The last gear in the greased disc drive of a window cleaning robot turns the disc's shaft with 2.0 N m, and with 2.8 N m when the disc stalls against a frame. It meshes with a steel pinion 22.8 mm away that has 12 teeth of module 0.8, 20° pressure angle and a profile shift of +0.3, stands from z = 41 to 51.5 mm above the glass, and turns 3.67 times as fast. The shaft is 8 mm with two flats 6 mm apart, a collar at z = 41.5 and a clip from z = 51.65, and a wheel on the pinion's own axis, 33.2 mm across, fills the space below z = 41. Make it suit 100,000 a year.

A ratio of 3.67 on 12 teeth gives 44, and a profile shift of +0.2 fills the 22.8 mm between axes. The tooth force is 2.0 / 0.0176 = 114 N. With a face 8 mm wide the roots see 114 / (8 x 0.8 x 0.45) = 40 MPa, and 55 MPa at stall. I use glass-filled nylon for that: it comes out of the mould with its teeth finished, where a steel gear would need another process. Its life in grease has to be tested.

The hub is 13 mm across and runs from the collar at z = 41.5 to z = 51.5, so the shaft's flats bear over nearly 10 mm, with 0.12 mm of play. The toothed rim starts higher, at z = 43.5, clear of the wheel below. Between hub and rim I leave a web 2.4 mm thick with six ribs on each face, since a solid disc would sink and warp.

The part in CadQuery (millimetres):

```python
"""Output gear."""

import math
import cadquery as cq

RIB = 1.4
RIB_DRAFT = 0.6
HUB_D = 13
HUB_PLAY = 0.12
COARSE_MODULE = 0.8
OUTPUT_SHIFT = 0.2
BACKLASH = 0.07
OUTPUT_TEETH = 44
OUTPUT_Z = 43.5
GEAR_TOP = 51.5
SHAFT_D = 8
SHAFT_FLATS = 6
COLLAR_TOP = 41.5


def tan(degrees):
    return math.tan(math.radians(degrees))


def polar(radius, degrees):
    return radius * math.cos(math.radians(degrees)), radius * math.sin(math.radians(degrees))


def post(d, z0, z1, draft=RIB_DRAFT):
    """A round of diameter d at z0 that narrows by the draft toward z1."""
    high = abs(z1 - z0)
    return cq.Solid.makeCone(d / 2, d / 2 - high * tan(draft), high, cq.Vector(0, 0, z0), cq.Vector(0, 0, z1 - z0))


def flatted(d, across):
    return cq.Sketch().circle(d / 2).rect(d + 1, across, mode="i")


def toothed(plane, module, teeth, shift=0, backlash=BACKLASH):
    """An involute wheel of 20 degrees with rounded roots and a tooth on +x."""
    pitch = module * teeth / 2
    base, root, tip = pitch * math.cos(math.radians(20)), pitch + (shift - 1.25) * module, pitch + (shift + 1) * module
    involute = lambda r: math.degrees(math.sqrt((r / base) ** 2 - 1) - math.acos(base / r))
    half = math.degrees((module * (math.pi / 2 + 2 * shift * tan(20)) - backlash) / (2 * pitch)) + involute(pitch)
    low = max(base, root + 0.25 * module)
    flank = [(r, half - involute(r)) for r in (low + (tip - low) * (k / 4) ** 1.5 for k in range(5))]
    step = 360 / teeth
    outline = plane.moveTo(*polar(low, -flank[0][1]))
    for a in (k * step for k in range(teeth)):
        rising, falling = [polar(r, a - w) for r, w in flank], [polar(r, a + w) for r, w in flank[::-1]]
        outline = (
            outline.spline(rising[1:], includeCurrent=True)
            .threePointArc(polar(tip, a), falling[0])
            .spline(falling[1:], includeCurrent=True)
            .threePointArc(polar(root, a + step / 2), polar(low, a + step - flank[0][1]))
        )
    return outline.close()


middle, rim = (OUTPUT_Z + GEAR_TOP) / 2, COARSE_MODULE * (OUTPUT_TEETH / 2 - 3.8)

ribs = (
    cq.Workplane("XY", origin=(0, 0, middle))
    .polarArray((rim + HUB_D / 2) / 2, 0, 360, 6)
    .rect(rim - HUB_D / 2 + 1.5, RIB + 0.1)
    .extrude(GEAR_TOP - 0.4 - middle, taper=RIB_DRAFT)
)
bore = (
    cq.Workplane("XY", origin=(0, 0, COLLAR_TOP))
    .placeSketch(flatted(SHAFT_D + HUB_PLAY, SHAFT_FLATS + HUB_PLAY))
    .extrude(GEAR_TOP - COLLAR_TOP)
)
lead_in = (
    cq.Workplane("XY", origin=(0, 0, COLLAR_TOP))
    .placeSketch(flatted(SHAFT_D + 0.8, SHAFT_FLATS + 0.8))
    .extrude(0.5, taper=45)
)

gear = (
    toothed(cq.Workplane("XY", origin=(0, 0, OUTPUT_Z)), COARSE_MODULE, OUTPUT_TEETH, OUTPUT_SHIFT)
    .extrude(GEAR_TOP - OUTPUT_Z)
    .cut(post(2 * rim, GEAR_TOP, middle + 1.2, 2))
    .cut(post(2 * rim, OUTPUT_Z, middle - 1.2, 2))
    .union(post(HUB_D, middle, GEAR_TOP))
    .union(post(HUB_D, middle, COLLAR_TOP))
    .union(ribs)
    .union(ribs.mirror("XY", (0, 0, middle)))
    .cut(bore)
    .cut(lead_in)
)

result = gear
```
